A round cover closes the grease-filled side of a robot's wrist joint. The joint between cover and housing must not weep.

- Housing face: flat, milled, 182 mm inside and at least 200 mm outside.
- Cover: 5 mm thick and 200 mm across, with a 181.8 mm spigot that enters the housing. Its rim has 1 mm chamfers, so its sealing face ends at 198 mm.
- Screws: six M4, evenly spaced on a 191 mm circle, through the sealing face.
- Inside: mineral grease, no pressure to speak of. Outside: oil mist, dust and spray.
- The cover comes off for service, so the seal should be cheap to renew.
- Quantity: 400 a year, plus spares.

The screws stand in the middle of a face only 9 mm wide. With 4.5 mm holes, 2.25 mm is left on either side, too little for an O-ring groove. The cover's chamfer takes 1 mm of the outer side, so 1.25 mm is pressed there; the side toward the grease keeps its 2.25 mm. A flat gasket over the whole face seals round the screws as well.

It is a ring of 182 by 200 mm with six 4.5 mm holes, and the cover's spigot centres it. NBR stands mineral grease and oil mist. At 1 mm thick the rubber evens out the milled faces, and the screws squeeze it to about 0.85 mm.

A steel-rule die cuts outline and holes in one stroke from rubber sheet. That is cheap enough to fit a new one at each service.

CAD program (build123d, mm):

```python
"""Bend gasket."""

import math
from typing import NamedTuple
from build123d import *

X, Y, Z, ORIGIN = Vector(1, 0, 0), Vector(0, 1, 0), Vector(0, 0, 1), Vector(0, 0, 0)


class Holes(NamedTuple):
    """Like holes whose mouths open toward up. depth is the full diameter's, tap the thread's length, sink a counterbore (d, depth), fine a fine pitch."""
    name: str
    at: list
    up: Vector
    d: float
    depth: float
    tap: float = 0
    sink: tuple = None
    ream: bool = False
    fine: float = 0

    @property
    def pitch(self):
        return self.fine or PITCH[self.d]


class Teeth(NamedTuple):
    """Gear or spline teeth; thinned is what each gives to the backlash."""
    module: float
    count: int
    start: float
    end: float
    thinned: float = 0.04


class Ring(NamedTuple):
    """A bearing, seal or bush."""
    bore: float
    d: float
    width: float

    @property
    def seat(self):
        """The bore that grips a bearing's outer ring (N6)."""
        return self.d - SNUG


class Reducer(NamedTuple):
    """A two-stage cycloidal unit: the planets start at z = 0, the carrier's output face is z = length."""
    length: float
    carrier: float
    body: float
    flange: float
    case_span: tuple
    flange_span: tuple
    plate: float
    disc: float
    pins: int
    sun: Teeth
    planet: int
    journal: float
    spigot: tuple
    case_holes: tuple
    carrier_holes: Holes
    cord: float
    dowels: tuple = ()

    @property
    def ratio(self):
        return 1 + self.pins * self.planet / self.sun.count

    @property
    def crank_radius(self):
        return self.sun.module * (self.sun.count + self.planet) / 2

    @property
    def throw(self):
        return round(0.28 * self.carrier / self.pins, 1)

    @property
    def levels(self):
        """Where the rear plate, the two discs and the front plate start."""
        rear = self.sun.end + 1
        return rear, rear + self.plate + 1, rear + self.plate + self.disc + 2, rear + self.plate + 2 * self.disc + 3


def on(at, up, turn=0):
    """The plane at a point, facing up, turned about up."""
    across = Y if abs(up.X) > 0.99 else (X - up * up.X).normalized()
    return Plane(Vector(at), across.rotate(Axis(ORIGIN, up), turn), up)


def polar(radius, angle):
    return radius * math.cos(math.radians(angle)), radius * math.sin(math.radians(angle))


def spaced(count, first=0):
    return [first + 360 * k / count for k in range(count)]


def circle(at, up, d, angles):
    """Points on a bolt circle."""
    return [on(at, up).from_local_coords((*polar(d / 2, a), 0)) for a in angles]


def reamed(name, at, up, d, depth):
    return Holes(name, [Vector(p) for p in at], up, d, depth, ream=True)


def cleared(name, at, up, d, depth, sunk=0):
    """Clearance holes for screws of size d, counterbored if sunk."""
    return Holes(name, [Vector(p) for p in at], up, CLEARANCE[d], depth, sink=(COUNTERBORE[d], sunk) if sunk else None)


PITCH = {3: 0.5, 4: 0.7, 5: 0.8, 6: 1, 8: 1.25, 10: 1.5, 12: 1.75, 16: 2, 20: 2.5, 24: 2}
CLEARANCE = {3: 3.4, 4: 4.5, 5: 5.5, 6: 6.6, 8: 9, 10: 11, 12: 13.5, 16: 17.5, 20: 22}
COUNTERBORE = {4: 8, 5: 10, 6: 11, 8: 15, 10: 18, 12: 20, 16: 25, 20: 42}
SNUG = 0.012
HARD_DOWEL = (10, 24)
DOWEL_SUNK = 10
POSTS = spaced(3, 17) + spaced(3, 43)
CARRIER_DOWELS = (65, 235)
BEND_CASE_CIRCLE = 167
BEND_CIRCLE = 96
BEND = Reducer(66, 136, 150, 180, (2, 63), (6, 34), 11, 12, 50, Teeth(2, 24, 0, 8), 24, 30, (76, 66),
               (cleared("case", circle(Z * 34, Z, BEND_CASE_CIRCLE, spaced(16)), Z, 8, 28),),
               cleared("wrist", circle(Z * 66, Z, BEND_CIRCLE, POSTS), Z, 12, 60), 120,
               (reamed("dowels", circle(Z * 66, Z, BEND_CIRCLE, CARRIER_DOWELS), Z, HARD_DOWEL[0], DOWEL_SUNK),))
SIDE_D = 200
BEND_COVER_CIRCLE = 191
BEND_GASKET = Ring(BEND.flange + 2, SIDE_D, 1)
BEND_GASKET_HOLES = [polar(BEND_COVER_CIRCLE / 2, a) for a in spaced(6)]


def level(z):
    return Plane.XY.offset(z)


def outline(plane, corners):
    """A polygon whose corners are (u, v) or (u, v, radius)."""
    turning = sum(a[0] * b[1] - a[1] * b[0] for a, b in zip(corners, [*corners[1:], corners[0]]))
    with BuildSketch(plane) as sketch:
        Polygon(*[c[:2] for c in corners][::1 if turning > 0 else -1], align=None)
        for u, v, radius in (c for c in corners if len(c) == 3):
            fillet(sketch.vertices().sort_by_distance((u, v, 0))[0], radius)
    return sketch.sketch


def discs(plane, d, *centres):
    with BuildSketch(plane) as sketch:
        with Locations(*(centres or [(0, 0)])):
            Circle(d / 2)
    return sketch.sketch


def spun(corners, plane=Plane.XY, mode=Mode.ADD):
    """Revolves a closed section of (d, z) or (d, z, fillet) corners about the plane's normal."""
    section = Plane(plane.origin, plane.x_dir, -plane.y_dir)
    revolve(outline(section, [(c[0] / 2, *c[1:]) for c in corners]), Axis(plane.origin, plane.z_dir), mode=mode)


def sleeve(bore, d, start, end, plane=Plane.XY, mode=Mode.ADD):
    spun([(bore, start), (d, start), (d, end), (bore, end)], plane, mode)


def plain_ring(ring, play=0):
    with BuildPart() as piece:
        sleeve(ring.bore + play, ring.d, 0, ring.width)
    return piece.part


def pierced(d, *centres):
    """Round holes through a flat piece."""
    extrude(discs(level(-1), d, *centres), 10, mode=Mode.SUBTRACT)


with BuildPart() as gasket:
    add(plain_ring(BEND_GASKET))
    pierced(CLEARANCE[4], *BEND_GASKET_HOLES)

result = gasket.part
```
